Behind a small motor, this piece closes the housing, holds the shaft's rear bearing and carries a holding brake; 120 a year. The datum is the joint with the motor housing, which is 66 mm across with a 50 mm bore. The bearing, 22 across and 6 wide, lies from 5 behind the joint to 1 in front of it, and must be free to move endwise on a 1 mm wave washer behind it. Four M4 tie screws at radius 28.5, at 45°, 135°, 225° and 315°, have heads 7 across and 4 high. The brake, 56 across, bolts flat on the rear with three M3 screws at radius 22, at 60°, 180° and 300°, reaching 9 past its face. It holds 1 N m.

The tie screws' heads lie partly under the brake, yet the brake needs a flat seat. So each head sits in a notch 8 mm wide and 4.5 mm deep, open at the rim. That leaves the head 0.5 mm below the face and 4.5 mm of metal under it, from a total thickness of 9 mm.

The bearing's seat is 22.02 mm, a sliding fit. A lip 3 mm thick with an 18 mm hole backs the wave washer, which takes up end play and lets the shaft grow with heat.

A 49.96 mm pilot, 2 mm long, centres the shield in the motor's bore. It is turned in the same chucking as the bearing seat, so the shaft's two bearings line up.

The three M3 threads run right through shield and pilot, 11 mm in all, so the brake screws' 9 mm fit. 6061-T6 is enough: 1 N m puts only 15 N on each brake screw.

The part in build123d (millimetres):

```python
"""End shield. The brake's face is on z = 0; the joint with the motor housing is at z = 9, with the motor above it."""

import math
from collections import namedtuple
from build123d import *

Tap = namedtuple("Tap", "d pitch core clear")  # ISO 261 thread, tap drill, ISO 273 clearance hole
M3 = Tap(3, 0.5, 2.5, 3.4)
M4 = Tap(4, 0.7, 3.3, 4.5)
EDGE = 0.5  # lead-in chamfer
FIT = 0.04  # off a spigot in its bore
DIAGONALS = (45, 135, 225, 315)
DRIVE_D = 66
TIE_R = 28.5
TIE_NOTCH_W, TIE_NOTCH_DEPTH = 8, 4.5  # in the end shield: the tie screws' heads lie under the brake
PILOT_H = 2
STATOR_D = 50
BALL_D = 22
BALL_LIP_D = 18
BALL_SEAT = BALL_D + 0.02
SHIELD_T = 9
SHIELD_LIP = 3
BRAKE_SCREW_R = 22
BRAKE_SCREW_ANGLES = (60, 180, 300)
Section = namedtuple("Section", "outside bore")
SHIELD = Section(
    [(DRIVE_D, 0, EDGE), (DRIVE_D, SHIELD_T, EDGE), (STATOR_D - FIT, SHIELD_T), (STATOR_D - FIT, SHIELD_T + PILOT_H, EDGE)],
    [(BALL_LIP_D, 0), (BALL_LIP_D, SHIELD_LIP), (BALL_SEAT, SHIELD_LIP), (BALL_SEAT, SHIELD_T + PILOT_H, EDGE)])
ON_BASE = (Align.CENTER, Align.CENTER, Align.MIN)


def polar(r, angle):
    return r * math.cos(math.radians(angle)), r * math.sin(math.radians(angle))


def circle_of(r, angles):
    return [polar(r, a) for a in angles]


def chamfered(section):
    """The closed outline of a section as (radius, z), its chamfers cut."""
    corners = [(Vector(p[0] / 2, p[1]), p[2] if len(p) > 2 else 0) for p in [*section.outside, *reversed(section.bore)]]
    outline = []
    for (before, _), (at, size), (after, _) in zip(corners[-1:] + corners, corners, corners[1:] + corners[:1]):
        outline += [at + (before - at).normalized() * size, at + (after - at).normalized() * size] if size else [at]
    return [(p.X, p.Y) for p in outline]


def half_section(section):
    with BuildSketch(Plane.XZ) as sketch:
        Polygon(*chamfered(section), align=None)
    return sketch.sketch


with BuildPart() as shield:
    revolve(half_section(SHIELD), Axis.Z)
    with Locations(*circle_of(TIE_R, DIAGONALS)):
        Cylinder(M4.clear / 2, SHIELD_T, align=ON_BASE, mode=Mode.SUBTRACT)
    with BuildSketch():
        with PolarLocations(TIE_R + TIE_NOTCH_W / 2, len(DIAGONALS), DIAGONALS[0]):
            SlotCenterToCenter(TIE_NOTCH_W, TIE_NOTCH_W)
    extrude(amount=TIE_NOTCH_DEPTH, mode=Mode.SUBTRACT)
    with Locations(*circle_of(BRAKE_SCREW_R, BRAKE_SCREW_ANGLES)):
        Cylinder(M3.d / 2, SHIELD_T + PILOT_H, align=ON_BASE, mode=Mode.SUBTRACT)

result = shield.part
```
